- Links a machine's pull cable to the rod that releases an actuator's brake, and stops that rod in its rest position.
- Datum: the housing's outer face, x = 0, positive outward.
- The 6 mm release rod leaves a 6 mm hole there. Its M4 stud reaches x = 6, with a 3 mm undercut over the first 1.5 mm.
- The cable ends in an M4 male stud on the same axis.
- Pull: 60 N over 5.5 mm. A spring of about 11 N draws the rod back until this piece rests on the housing.
- Two button-head screws, 5.7 mm across, stand 10.5 mm to either side.
- It goes on from outside, once the rod is in place; the rod can't turn.
- Rain, mud and salt.
- 4,000 a year.

Two M4 studs meet on one axis, so a single thread tapped right through serves both. At 11.5 mm long, the piece covers the rod's 6 mm stud and leaves 5.5 mm for the cable's.

The outside is 7.4 mm: larger than the 6 mm hole, so the end face lands on the housing as the rest stop, and small enough to stand about 4 mm clear of each screw head. Two flats, 6 mm apart and 7 mm long, take a spanner from the outer end. The last 4.5 mm stays fully round, which keeps a complete ring on the housing.

It is turned from 316 bar, then tumbled and passivated. 303, a stainless steel that cuts and taps easily, would be quicker to make. But the sulphur that makes 303 cut so well also lets salt pit it, worst of all in the thread, and passivating doesn't cure that. 316 taps more slowly but stands salt far better; it also galls more readily, so its threads go together with a locking and sealing compound, which lubricates them as they are tightened. The rod's designer is asked for 316 too, since the rod's stud sits in the same thread. The 60 N pull is slight for an M4 thread, so strength decides nothing here.

The model, in build123d:

```python
"""Release nipple: z = 0 is its outer end, at x = 11.5, and Z points to the housing, which it meets at z = 11.5."""

import math
from build123d import *

NIPPLE_D = 7.4
NIPPLE_LENGTH = 11.5
NIPPLE_FLATS = (6, 7)


def drafted(sketch, plane, amount, draft=0, nose=0):
    """A flat outline, set on a plane and extruded; it narrows by the draft as it goes, and nose rounds its far edges."""
    with BuildPart(mode=Mode.PRIVATE) as part:
        for face in sketch.faces():
            face = plane * face
            extrude(face if face.normal_at().dot(plane.z_dir) * amount > 0 else -face, amount=abs(amount), taper=draft)
        if nose:
            fillet(part.edges().group_by(Axis(plane.origin, plane.z_dir * amount), tol_digits=3)[-1], nose)
    return part.part


def turned(profile):
    """A solid of revolution about Z from (radius, z) corners."""
    with BuildPart(mode=Mode.PRIVATE) as part:
        with BuildSketch(Plane.XZ):
            Polygon(*profile, align=None)
        revolve(axis=Axis.Z)
    return part.part


def box_outline(u0, u1, v0, v1, radius=0):
    with BuildSketch(mode=Mode.PRIVATE) as sketch:
        with Locations(((u0 + u1) / 2, (v0 + v1) / 2)):
            if radius:
                RectangleRounded(abs(u1 - u0), abs(v1 - v0), radius)
            else:
                Rectangle(abs(u1 - u0), abs(v1 - v0))
    return sketch.sketch


def chamfered(corners):
    points = []
    for before, (r, z, *size), after in zip([corners[-1], *corners], corners, [*corners[1:], corners[0]]):
        for other in (before, after) if size else (None,):
            share = size[0] / math.dist((r, z), other[:2]) if size else 0
            points.append((r + (other[0] - r) * share, z + (other[1] - z) * share) if size else (r, z))
    return points


def revolved(corners):
    """A half section with its chamfers, revolved about Z."""
    return turned(chamfered(corners))


# 316 bar, for salt; the M4 threads go together with a locking and sealing compound, as 316 galls
NIPPLE_SECTION = [(2, 0, 0.4), (NIPPLE_D / 2, 0, 0.4), (NIPPLE_D / 2, NIPPLE_LENGTH), (2, NIPPLE_LENGTH)]


def flats(width, z, amount):
    """What two flats take off a round, on +X and -X."""
    return [drafted(box_outline(side * width / 2, side * 2 * width, -2 * width, 2 * width), Plane.XY.offset(z), amount) for side in (-1, 1)]


with BuildPart() as part:
    add(revolved(NIPPLE_SECTION))
    add(flats(NIPPLE_FLATS[0], 0, NIPPLE_FLATS[1]), mode=Mode.SUBTRACT)

result = part.part
```
